A round meat plate, 434 mm across, rests loose on a narrow hub. Press on its rim and it tips. Design the piece under the plate that keeps it level and central, yet lets staff lift it off by hand.

Measure down from the plate's underside, which rests on the hub's top. The hub is 51.6 mm in diameter for 29.5 mm, then steps out to 58 mm. A 12 mm square bar rises from its centre. The plate has a slot, 12.6 mm wide, from the centre to the rim, so that it can pass the bar sideways; your piece must pass it too. The plate is stainless steel.

Allow for a hand pressing with 100 N on the empty plate's rim. Hot fat runs over it, and it is washed daily. 150 a year.

A sleeve around the hub stops both tipping and sliding. I turn it from thick-walled stainless 304 tube, to 60 mm outside with a 4 mm wall, and it welds to the plate. Tube that is only sawn to length won't do: its wall may be out by 10%, which shifts the bore by 0.8 mm, twice the clearance on the hub.

The 52 mm bore leaves 0.4 mm on the hub, so the plate drops on easily. I use nearly the whole hub: the sleeve is 29 mm long and ends 0.5 mm above the step, so the weight still rests on the hub's top. Over that length the clearance lets the rim move by 217 x 0.4 / 29 = 3 mm.

A hand on the rim makes 100 x 0.217 = 21.7 N m, which the sleeve takes as two opposite forces of about 750 N.

One side is slit 12.6 mm wide over the full length, in line with the plate's slot. The bar then passes plate and sleeve together.

The model, in build123d:

```python
"""Plate collar. The plate's underside is at z = 300, and z points up."""

from build123d import *

CUT = Mode.SUBTRACT
PLATE_Z = 300
CUP_D = 58
COLLAR_Z = 271
COLLAR_BORE = 52
COLLAR_WALL = 4
PLATE_SLOT = 12.6


def corners(u0, u1, v0, v1, r=0):
    return [(u0, v0, r), (u1, v0, r), (u1, v1, r), (u0, v1, r)]


def outline(points):
    """A sketch through the corners (u, v), or (u, v, radius)."""
    with BuildSketch() as sketch:
        with BuildLine():
            Polyline(*[p[:2] for p in points], close=True)
        make_face()
        for u, v, radius in [p for p in points if len(p) > 2 and p[2]]:
            fillet(sketch.vertices().sort_by_distance((u, v, 0))[0], radius)
    return sketch.sketch


def block(x0, x1, y0, y1, z0, z1, mode=Mode.ADD):
    with Locations(((x0 + x1) / 2, (y0 + y1) / 2, (z0 + z1) / 2)):
        Box(abs(x1 - x0), abs(y1 - y0), abs(z1 - z0), mode=mode)


def turned(profile, axis="Z"):
    """A solid of revolution through the corners (diameter, level), or (diameter, level, radius)."""
    plane = {"X": Plane((0, 0, 0), (0, 1, 0), (0, 0, -1)), "Y": Plane.XY, "Z": Plane.XZ}[axis]
    revolve(plane * outline([(p[0] / 2, *p[1:]) for p in profile]), getattr(Axis, axis))


with BuildPart() as part:
    turned(corners(COLLAR_BORE, COLLAR_BORE + 2 * COLLAR_WALL, COLLAR_Z, PLATE_Z))
    block(-PLATE_SLOT / 2, PLATE_SLOT / 2, 0, CUP_D, COLLAR_Z, PLATE_Z, CUT)

result = part.part
```
